This housing holds the upper end of a robot's vertical ball screw and the motor above it, 400 a year. Heights are from the lower bearing's underside; x from the screw; depth from the rail seat. The screw's axis is at depth 24.

- Mounting face at depth 1.5: M4 from behind (±10.5, 19/54); 4 mm dowels (−10.5, 2), (10.5, 36).
- Two bearings, 22 outside, 7 wide each, clamped from above by an M24 x 1 ring, 7 long, its first 2 mm plain.
- Coupling: 19 across, height 24 to 50; its screws are tightened from the front.
- Motor: face at 65, pilot 30, four M4 on a 32.5 square.
- The carriage rises round the housing to height 29 with a notch 33 wide; the ram's rear face is at depth 42.
- Four push-in bumpers, stem 4 x 4, on a 22 mm square round the screw, seat at −8.
- Screw thrust: 537 N, up or down.

Bearings and motor must share one axis, or the coupling wears. I bore everything from the top in one setting in a solid 6061 block: pilot 30, room for the coupling 25, thread M24, bearing seat 22. Below the bearings the bore narrows to 17.5 mm, which leaves a 2.25 mm shoulder for the thrust.

Up to height 41 the block is only 31 mm wide, so the carriage's notch passes with 1 mm on each side. Its front there is at depth 39, 3 mm behind the ram. Above that it widens to 41 mm to carry the motor's flange.

A window of 18 x 26 mm in front opens along the coupling's whole length for the key.

The thrust acts 22.5 mm from the mounting face and tries to tilt the block with 12 N m. The screws sit 35 mm apart in height, so no pair sees more than about 345 N, little for M4. Two dowels fix the height and keep the screw parallel to the rails.

The model, in CadQuery:

```python
"""Z motor block, drawn lying on its mounting face: y is the height and z the depth, so REAR looks up, FRONT down and DOWN to the back."""

import math
import cadquery as cq

PITCH = {2.5: 0.45, 3: 0.5, 4: 0.7, 5: 0.8, 6: 1, 8: 1.25}  # ISO metric coarse
DRILL_POINT = 140
LEAD_IN = 0.5
DOWEL_DEPTH = 7
DOWEL_TIGHT = 3.97
SHOULDER = 1.5  # depth of the mounting face from the rail seat
RING_PITCH = 1
RING_NOSE = 2
TAIL_OD = 22
TAIL_B = 7
Z_SCREW_W = 24
BUMPER_STEM = 4
BUMPER_STEM_L = 4
Z_BLOCK_BUMPER_PITCH = 22
Z_BLOCK_W, Z_BLOCK_NOSE, Z_BLOCK_NECK, Z_BLOCK_L, Z_BLOCK_HEAD, Z_BLOCK_TOP, Z_BLOCK_R = 31, 8, 50, 65, 41, 39, 8.5
Z_BLOCK_SCREWS = [(u, v) for u in (-10.5, 10.5) for v in (19, 54)]
Z_BLOCK_DOWELS = [(-10.5, 2), (10.5, 36)]
Z_RING = dict(d=24, long=7)
Z_BLOCK_BORE, Z_BLOCK_ROOM, Z_WINDOW = 17.5, 25, (18, 26)
COUPLING_L = 26
COUPLING_V = 24
MOTOR_100 = dict(pilot=30, holes=32.5)  # IEC servo flange 40


def turned(*profile):
    """A round tool hanging from the origin, through points of (radius, depth)."""
    points = [(0, 0)] + [(r, -depth) for r, depth in profile]
    return cq.Workplane("XZ").polyline(points).close().revolve(360, (0, 0), (0, 1))


def drilled(core, depth, *mouth):
    point = core / 2 / math.tan(math.radians(DRILL_POINT / 2))
    return turned(*mouth, (core / 2, depth), (0, depth + point))


def tapped(d, depth):
    """Blind threads, drilled two pitches deeper."""
    core = d - PITCH[d]
    return drilled(core, depth + 2 * PITCH[d], (d / 2, 0), (d / 2, depth), (core / 2, depth))


def reamed(d, depth):
    """Blind reamed holes, drilled 1 deeper."""
    core = round(d) - 0.2
    return drilled(
        core, depth + 1,
        (d / 2 + LEAD_IN, 0), (d / 2, LEAD_IN), (d / 2, depth), (core / 2, depth),
    )


def bumper_seat():
    return drilled(BUMPER_STEM, BUMPER_STEM_L + 1, (BUMPER_STEM / 2, 0))


def at_points(places, tool):
    return places.eachpoint(lambda loc: tool.val().moved(loc), True)


def make_z_motor_block():
    bearings = 2 * TAIL_B
    housing = (
        cq.Workplane("XY", origin=(0, -Z_BLOCK_NOSE, SHOULDER))
        .box(Z_BLOCK_HEAD, Z_BLOCK_NOSE + Z_BLOCK_NECK, Z_BLOCK_TOP - SHOULDER, centered=(True, False, False))
    )
    head = (
        cq.Workplane("XY", origin=(0, Z_BLOCK_NECK, SHOULDER))
        .box(Z_BLOCK_HEAD, Z_BLOCK_L - Z_BLOCK_NECK, Z_SCREW_W + Z_BLOCK_HEAD / 2 - SHOULDER,
             centered=(True, False, False))
    )
    housing = housing.union(head)

    # the carriage runs past its flanks
    flanks = (
        cq.Workplane("XY")
        .pushPoints([(-Z_BLOCK_W, 0), (Z_BLOCK_W, 0)])
        .box(Z_BLOCK_W, 2 * Z_BLOCK_NECK, Z_BLOCK_TOP, centered=(True, True, False))
        .edges("|Z").fillet(Z_BLOCK_R)
    )
    housing = housing.cut(flanks)

    rear = cq.Workplane("ZX", origin=(0, Z_BLOCK_L, Z_SCREW_W))
    front = cq.Workplane("XZ", origin=(0, -Z_BLOCK_NOSE, Z_SCREW_W))
    down = cq.Workplane(cq.Plane((0, 0, SHOULDER), (1, 0, 0), (0, 0, -1)))  # its y runs along -y

    pilot = MOTOR_100["pilot"] / 2
    profile = [(pilot + LEAD_IN, 0), (pilot, LEAD_IN), (pilot, 3.5)]
    start = 3.5
    for d, depth in (
        (Z_BLOCK_ROOM, Z_BLOCK_L - bearings - Z_RING["long"] - 1),
        (Z_RING["d"], Z_BLOCK_L - bearings - RING_NOSE + 0.5),
        (Z_RING["d"] - RING_PITCH, Z_BLOCK_L - bearings + 0.5),
        (TAIL_OD, Z_BLOCK_L),
        (Z_BLOCK_BORE, Z_BLOCK_L + Z_BLOCK_NOSE),
    ):
        profile += [(d / 2, start), (d / 2, depth)]
        start = depth
    bore = turned(*profile, (0, start))
    housing = housing.cut(at_points(rear.pushPoints([(0, 0)]), bore))

    # the key reaches the coupling here
    window = (
        cq.Workplane("XY", origin=(0, COUPLING_V + COUPLING_L / 2, Z_SCREW_W))
        .box(*Z_WINDOW, Z_BLOCK_HEAD / 2, centered=(True, True, False))
        .edges("|Z").fillet(3)
    )
    housing = housing.cut(window)

    motor_screws = rear.rarray(MOTOR_100["holes"], MOTOR_100["holes"], 2, 2)
    block_screws = down.pushPoints([(u, -v) for u, v in Z_BLOCK_SCREWS])
    block_dowels = down.pushPoints([(u, -v) for u, v in Z_BLOCK_DOWELS])
    nose_bumpers = front.rarray(Z_BLOCK_BUMPER_PITCH, Z_BLOCK_BUMPER_PITCH, 2, 2)
    return (
        housing
        .cut(at_points(motor_screws, tapped(4, 8.5)))
        .cut(at_points(block_screws, tapped(4, 9.6)))
        .cut(at_points(block_dowels, reamed(DOWEL_TIGHT, DOWEL_DEPTH)))
        .cut(at_points(nose_bumpers, bumper_seat()))
    )


result = make_z_motor_block()
```
